- Closes the hatch through which the owner empties a robot vacuum's dust bin; 60,000 a year.
- Datum: top face of the bin, at the middle of the hatch; y runs rearward.
- Hatch: 53.6 mm wide (x) and 60.7 mm long (y), corners 3 mm, in a wall 1.8 mm thick. Its upper edge has a lead-in for the seal, 0.7 mm at 45°.
- Seal: a foam frame 2.7 mm thick, glued under the lid. Outside 55.4 × 62.5 mm, inside 48.8 × 55.9 mm. It wedges in the hatch and alone holds the lid, which lifts with about 11 N.
- An air filter stands under one side of the hatch, its top 2.0 mm below the datum.
- Finger dish in the bin's top: 19 mm wide, 5 mm deep, from y = 33.4 to 51.4 mm.
- With the bin in the robot, a roof passes 2.3 mm above the datum, with a rib down to 0.4 mm at x = 29.5 to 31 mm.
- Suction up to 4000 Pa pulls the lid inward.
- Opened weekly without tools; rinsed with water; the owner likes to see the dust.

The seal already holds the lid, so it needs neither hinge nor latch. The roof keeps it shut while the bin is in the robot.

It is a plate of 58.0 × 65.1 mm that overlaps the hatch by 2.2 mm all round, and rests on the 1.5 mm outside the lead-in. At 1.7 mm thick it stays 0.6 below the roof. Suction adds at most 0.004 N/mm² × 3250 mm² = 13 N, and presses it onto its seat.

Underneath, a rib 1.3 mm wide follows the inside of the foam frame, so the frame is placed for gluing and can't fold inward. The rib is 1.8 mm deep and stops 0.2 above the filter.

A tab 17 mm wide reaches over the finger dish, 6.8 mm past the plate. Lifting with 11 N at its end gives 75 N·mm on 8.2 mm³, about 9 MPa.

Clear ABS, injection moulded in a plain two-plate tool, shows the dust and stands rinsing.

The model, in FreeCAD:

```python
"""Bin lid, placed as in the robot: the brief's datum lies at (40.8, 85.65, 66.3), and z points up."""

import FreeCAD as App
import Part
from FreeCAD import Vector

BOX_TOP = 64.5
LID_T = 1.8
HATCH = (14, 67.6, 55.3, 116)
FINGER_DISH, LID_TAB = (31.5, 50.5, 119, 137), 9


def pad(x0, x1, y0, y1, r, z0, z1):
    """A block from z0 up to z1, with its upright edges rounded."""
    block = Part.makeBox(x1 - x0, y1 - y0, z1 - z0, Vector(x0, y0, z0))
    upright = [e for e in block.Edges if abs(e.Vertexes[0].Z - e.Vertexes[1].Z) > 0.1]
    return block.makeFillet(r, upright)


def hatch_plan(grow):
    return HATCH[0] - grow, HATCH[1] + grow, HATCH[2] - grow, HATCH[3] + grow, max(3 + grow, 0.5)


seat = BOX_TOP + LID_T
plate = pad(*hatch_plan(2.2), seat, seat + 1.7)
rim = pad(*hatch_plan(-2.4), BOX_TOP, seat)
rim = rim.cut(pad(*hatch_plan(-3.7), BOX_TOP, seat))
tab = pad(FINGER_DISH[0] + 1, FINGER_DISH[1] - 1, HATCH[3] - 2, HATCH[3] + LID_TAB, 2, seat, seat + 1.7)  # tab to lift it by

result = plate.multiFuse([rim, tab]).removeSplitter()
Part.show(result)
```
